- Carries the cup that supports a patient's upper arm, and sets its height.
- Datum: the underside of the cup's saddle, which is 3 mm stainless 304 and reaches 67 mm to each side of the stem.
- Slides in an upright 14 mm bore through a 13 mm thick arm. A thumb screw in the arm presses on its side.
- At its lowest the saddle stands 2 mm above the arm. It must rise by at least 50 mm from there, with the bore still full.
- Load: 250 N down on the saddle's end.
- Touched by hands and cleaning fluids; 100 a year.

The load is 67 mm off the stem's axis, so it bends the stem with 16.8 N m. At 13.9 mm diameter the section modulus is 264 mm³ and the stress 64 MPa, so a plain solid pin does.

It is turned from stainless 304, the saddle's own steel, so the two weld together and need no paint for the thumb screw to scratch.

The length follows from the travel: 2 mm of gap, 13 mm in the bore and 50 mm of lift make 65. At 77 mm the cup rises by 62. The diameter leaves 0.1 mm to slide in the bore, and a chamfer of about 0.75 mm at the foot leads the stem in. There are no notches, so any height can be set.

The part in build123d (millimetres):

```python
"""Cup stem."""

from build123d import *

STEM_D = 14
STEM_L = 77


def outline(points, plane=Plane.XY):
    """A polygon; a third number rounds that corner."""
    with BuildSketch(plane) as sketch:
        with BuildLine():
            Polyline(*[p[:2] for p in points], close=True)
        make_face()
        for p in points:
            if len(p) > 2:
                fillet(sketch.vertices().sort_by_distance((*p[:2], 0))[0], p[2])
    return sketch.sketch


CUP_STEM = [(0, -STEM_L), (STEM_D / 2 - 0.8, -STEM_L), (STEM_D / 2 - 0.05, 0.75 - STEM_L), (STEM_D / 2 - 0.05, 0), (0, 0)]
profile = CUP_STEM

with BuildPart() as part:
    revolve(outline(profile, Plane.XZ), Axis.Z)

result = part.part
```
